Main body of a static drill chuck on a lathe turret, wet with coolant; 1,500 a year. Datum: turret face x = 0 and shank axis; the tool lies at minus x. Sizes in mm.

- Turret: bore 30 × 55; 90° wedge, pitch 4, gap at x = 30, on a flat 12 off axis; 14 pin hole, 5 deep, 25 off axis, square to the teeth; coolant outlet 21 off axis, 30° from the teeth, away from the pin.
- Flange: 68 × 22; flats 28 (toothed side) and 30 off axis.
- O-ring 26.7 × 1.78 at the shank root.
- Collet: taper 1:10, 32.9 at x = −59, reaching x = −16.
- Nut: M48 × 2, reaching x = −37.5.
- Stop screw M12 × 30, reaching x = 28; no leak behind.
- Nozzle at x = −14, in line with the outlet: M8 × 0.5 ring from 29 off axis; 5.5 ball centred at 25.85, on a cone of 30° half angle.
- M3 × 3 plug shuts the collet's feed.
- Loads: nut 33 kN, drill 5 kN, 20 bar.

The socket must run true to the shank, so both belong to one piece, turned from 70 mm bar in 16MnCr5. Shank, teeth and socket are cased and ground; the nose thread stays soft and tough.

Grinding shapes the details. A groove 27.3 mm across and 3 mm wide frees the wheel at the flange and holds the O-ring with 24% squeeze. Behind the 41 mm socket, whose small end is 28.8 mm, a 30 mm chamber lets the wheel run out and collects coolant.

Ten tooth gaps start at x = 11.7, which puts a crest at 29.7. The wedge's gap at 30 therefore pulls the flange onto the turret. Roots are rounded to 0.75 mm against quench cracks.

At the 45 mm thread relief the nut's pull gives 33 kN / 833 mm² = 40 MPa.

The stop's hole is blind, ending about 15 mm short of the centre hole. One cross drilling links port, nozzle and chamber, with an M3 thread below the port for the plug. A flat-floored recess gives the slanting nozzle drill a square start.

CAD program (build123d, mm):

```python
"""Body."""

from math import radians, sin, tan
from build123d import *

SHANK_D, SHANK_L, SHANK_LEAD = 30, 55, 2
SHANK_FLAT = 27 - SHANK_D / 2
TOOTH_PITCH, TOOTH_DEPTH, GAPS = 4, 1.6, 10  # 90 degree teeth
FIRST_GAP = 11.7  # a crest stands at 29.7 against the wedge's 30, which pulls the flange home
ROOT_R = 0.75  # round roots don't crack in the quench
FLAT_START = FIRST_GAP - TOOTH_PITCH / 2  # it runs out at 45 degrees, and leaves a round collar at the root
SEAL_GROOVE_D = 27.3
SEAL_GROOVE_W = 3
UNDERCUT_R = 0.5  # at the foot of that groove and of the collet's chamber
CENTRE_D, CENTRE_PILOT, CENTRE_L = 5.3, 2.5, 4.5  # centre hole DIN 332-A for grinding
PIN_D, PIN_OFFSET, PIN_DEPTH = 14, 25, 5  # VDI 30 hole, ground H8, over the turret's pin
FLANGE_D, FLANGE_L, TOP_FLAT, BOTTOM_FLAT = 68, 22, 28, 30
CHAMFER, EDGE = 1, 0.3
NOSE_L, NECK_END, NECK_FILLET = 59, 35.5, 1.5
THREAD_D = 48
RELIEF_D, RELIEF_W, RELIEF_RAMP = 45, 5, 2.5
SOCKET_D, SOCKET_L, SOCKET_TAPER, SOCKET_CHAMFER = 32.9, 41, 1 / 10, 0.5
CHAMBER_D, CHAMBER_L, CHAMBER_RAMP, DRILL_D, DRILL_POINT = 30, 8, 1.4, 25, 140  # room behind the collet
STOP_D = 12
STOP_PITCH = 1.75
STOP_TAP_END = 28
STOP_HOLE_END = 33
NOZZLE_X, NOZZLE_ANGLE = -14, 30
RECESS_W, RECESS_FLOOR, RECESS_R = 11, 29, 0.5
PORT_D, PORT_OFFSET, PORT_DEPTH, JIG_POINT = 4, 21, 16.5, 118
FEED_D, FEED_TAP_END = 3.4, 15.5  # the plug screw passes down it, to a thread that ends this far from the axis
NOZZLE_D = 5.5
NOZZLE_SUNK = 3.15
JET_D = 2.5
PIPE_THREAD_D = 3
GLAND_D = 8
GLAND_PITCH = 0.5
GLAND_TAP_L, GLAND_HOLE_L = 3.6, 4.35  # the tap's lead lies beyond the ring
CONE = 30  # half angle of seat and clamping cone
SEAT_APEX = NOZZLE_SUNK + NOZZLE_D / 2 / sin(radians(CONE))
NOZZLE_PLACE = Rot(NOZZLE_ANGLE, 0, 0) * Pos(NOZZLE_X, 0, RECESS_FLOOR)
PORT_PLACE = Rot(NOZZLE_ANGLE, 0, 0) * Pos(0, 0, PORT_OFFSET) * Rot(0, 90, 0)
PIN_PLACE = Pos(0, PIN_OFFSET, 0) * Rot(0, 90, 0)
DOWN = (Align.CENTER, Align.CENTER, Align.MAX)


def corner(sketch, x, y):
    return sketch.vertices().sort_by_distance((x, y, 0))[0]


shank, groove, flange, neck, relief = SHANK_D / 2, SEAL_GROOVE_D / 2, FLANGE_D / 2, THREAD_D / 2, RELIEF_D / 2
socket_end, floor = SOCKET_L - NOSE_L, SOCKET_L + CHAMBER_L - NOSE_L
stop, core, pilot = STOP_D / 2, (STOP_D - STOP_PITCH) / 2, CENTRE_PILOT / 2
with BuildPart() as body:
    with BuildSketch() as section:
        Polygon((SHANK_L, 0), (SHANK_L, shank - CHAMFER), (SHANK_L - SHANK_LEAD, shank),
                (SEAL_GROOVE_W, shank), (SEAL_GROOVE_W, groove), (0, groove),
                (0, flange - EDGE), (-EDGE, flange), (CHAMFER - FLANGE_L, flange), (-FLANGE_L, flange - CHAMFER),
                (-FLANGE_L, neck), (-NECK_END, neck), (relief - neck - NECK_END, relief),
                (-NECK_END - RELIEF_W, relief), (-NECK_END - RELIEF_W - RELIEF_RAMP, neck),
                (neck - relief - NOSE_L, neck), (-NOSE_L, relief), (-NOSE_L, 0), align=None)
        fillet(corner(section, -FLANGE_L, neck), NECK_FILLET)
        # Collet socket and the chamber behind it
        Polygon((-NOSE_L, 0), (floor + DRILL_D / 2 / tan(radians(DRILL_POINT / 2)), 0), (floor, DRILL_D / 2),
                (floor, CHAMBER_D / 2), (socket_end + CHAMBER_RAMP, CHAMBER_D / 2),
                (socket_end, (SOCKET_D - SOCKET_L * SOCKET_TAPER) / 2), (-NOSE_L, SOCKET_D / 2),
                align=None, mode=Mode.SUBTRACT)
        chamfer(corner(section, -NOSE_L, SOCKET_D / 2), SOCKET_CHAMFER)
        fillet([corner(section, 0, groove), corner(section, floor, CHAMBER_D / 2)], UNDERCUT_R)
        # Thread for the length stop
        Polygon((floor, 0), (STOP_HOLE_END + core / tan(radians(DRILL_POINT / 2)), 0), (STOP_HOLE_END, core),
                (STOP_TAP_END, core), (STOP_TAP_END, stop), (floor, stop), align=None, mode=Mode.SUBTRACT)
        # Centre hole
        Polygon((SHANK_L, 0), (SHANK_L, CENTRE_D / 2), (SHANK_L - (CENTRE_D / 2 - pilot) / tan(radians(30)), pilot),
                (SHANK_L - CENTRE_L, pilot), (SHANK_L - CENTRE_L - pilot / tan(radians(JIG_POINT / 2)), 0),
                align=None, mode=Mode.SUBTRACT)
    revolve(axis=Axis.X)

    # Flange flats with chamfered front edges, and the shank's toothed flat
    with BuildSketch(Plane.XZ) as flats:
        for side, flat in ((1, TOP_FLAT), (-1, BOTTOM_FLAT)):
            corners = [(-FLANGE_L, flat - CHAMFER), (CHAMFER - FLANGE_L, flat), (0, flat), (0, flange), (-FLANGE_L, flange)]
            Polygon(*[(x, side * z) for x, z in corners[::side]], align=None)
        Polygon((FLAT_START, SHANK_FLAT), (SHANK_L, SHANK_FLAT), (SHANK_L, shank + 1),
                (FLAT_START + SHANK_FLAT - shank - 1, shank + 1), align=None)
        with Locations(*[(FIRST_GAP + k * TOOTH_PITCH, SHANK_FLAT) for k in range(GAPS)]):
            RegularPolygon(TOOTH_DEPTH, 4)
        fillet(flats.vertices().filter_by_position(Axis.Y, 0, SHANK_FLAT - ROOT_R), ROOT_R)
    extrude(amount=flange, both=True, mode=Mode.SUBTRACT)

    # Nozzle recess, thread and seat, and the cross drilling with its thread for the plug screw
    with BuildPart(mode=Mode.SUBTRACT) as recess:
        with BuildSketch(Plane(NOZZLE_PLACE)):
            with Locations((0, RECESS_W / 2)):
                SlotCenterToCenter(RECESS_W, RECESS_W, rotation=90)
        extrude(amount=RECESS_W)
        fillet(recess.faces().sort_by(Axis(NOZZLE_PLACE))[0].edges(), RECESS_R)
    with Locations(NOZZLE_PLACE):
        Cylinder(GLAND_D / 2, GLAND_TAP_L, align=DOWN, mode=Mode.SUBTRACT)
        Cylinder((GLAND_D - GLAND_PITCH) / 2, GLAND_HOLE_L, align=DOWN, mode=Mode.SUBTRACT)
        Cylinder(FEED_D / 2, RECESS_FLOOR - PORT_OFFSET, align=DOWN, mode=Mode.SUBTRACT)
        Cylinder(PIPE_THREAD_D / 2, RECESS_FLOOR - FEED_TAP_END, align=DOWN, mode=Mode.SUBTRACT)
        Cylinder(JET_D / 2, RECESS_FLOOR - DRILL_D / 2, align=DOWN, mode=Mode.SUBTRACT)
        with Locations((0, 0, -GLAND_HOLE_L)):
            seat = SEAT_APEX - GLAND_HOLE_L
            Cone(0, seat * tan(radians(CONE)), seat, align=DOWN, mode=Mode.SUBTRACT)

    # Coolant port and pin hole in the flange's back
    for place, d, depth in ((PORT_PLACE, PORT_D, PORT_DEPTH), (PIN_PLACE, PIN_D, PIN_DEPTH)):
        with Locations(place):
            Cylinder(d / 2, depth, align=DOWN, mode=Mode.SUBTRACT)
            with Locations((0, 0, -depth)):
                Cone(0, d / 2, d / 2 / tan(radians(JIG_POINT / 2)), align=DOWN, mode=Mode.SUBTRACT)

result = body.part
```
